Inside the robot's drive leg, a 10B roller chain runs at about 0.4 m/s, and its slack strand can slap the aluminium wall. Please design a guide to stand beside a strand, halfway between the sprockets.

Datum is the chain's outer edge at that point. The guide's face belongs 3 mm outside it. The wall is 22.8 mm outside it and comes 6 mm nearer for every 100 mm toward the lower sprocket. The guide stands on a flat 3 mm sheet whose back can be reached. The chain's plates run between 9 and 27 mm above that sheet, and free height is 40 mm. The chain touches only when slack, in either direction of travel. There is some chain oil, and no one looks inside for a season. Count on 100 a year.

Acetal slides on an oiled steel chain without wearing it, and it comes as bar, so the guide is a sawn piece. The section is 12.7 × 31.75 mm. With the 3 mm gap it takes 15.7 mm; at its lower end, 90 mm from the middle, the wall is still 17 mm from the chain. The height covers the chain's plates with nearly 5 mm over.

It is 180 mm long at the back. Both ends are mitred at 45 degrees, which leaves a running face of about 155 mm and leads the links on from either direction instead of catching them.

Two 3.9 mm holes, 120 mm apart, take 4.8 mm tapping screws from behind the sheet. They run through the full height, so they are drilled in one go and the part needs no inserts.

The model, in FreeCAD:

```python
"""Chain guide. Stands on the sheet at y = 0; the chain runs along its -x face, and the mitred ends lead it on.

The origin lies in the middle of the bar's thickness and length; the chain's outer edge is at x = -9.35, and z runs along the chain.
"""

import FreeCAD as App
import Part
from FreeCAD import Vector

SIDES = (-1, 1)
RIGHT = Vector(0, 1, 0)
GUIDE = (12.7, 31.75, 180)
GUIDE_PITCH = 120
GUIDE_PILOT = 3.9


t, high, length = GUIDE
profile = Part.makePolygon([
    Vector(t / 2, 0, -length / 2),
    Vector(t / 2, 0, length / 2),
    Vector(-t / 2, 0, length / 2 - t),
    Vector(-t / 2, 0, t - length / 2),
    Vector(t / 2, 0, -length / 2),
])
guide = Part.Face(profile).extrude(RIGHT * high)
for s in SIDES:
    guide = guide.cut(Part.makeCylinder(GUIDE_PILOT / 2, high, Vector(0, 0, s * GUIDE_PITCH / 2), RIGHT))

result = guide
Part.show(result)
```
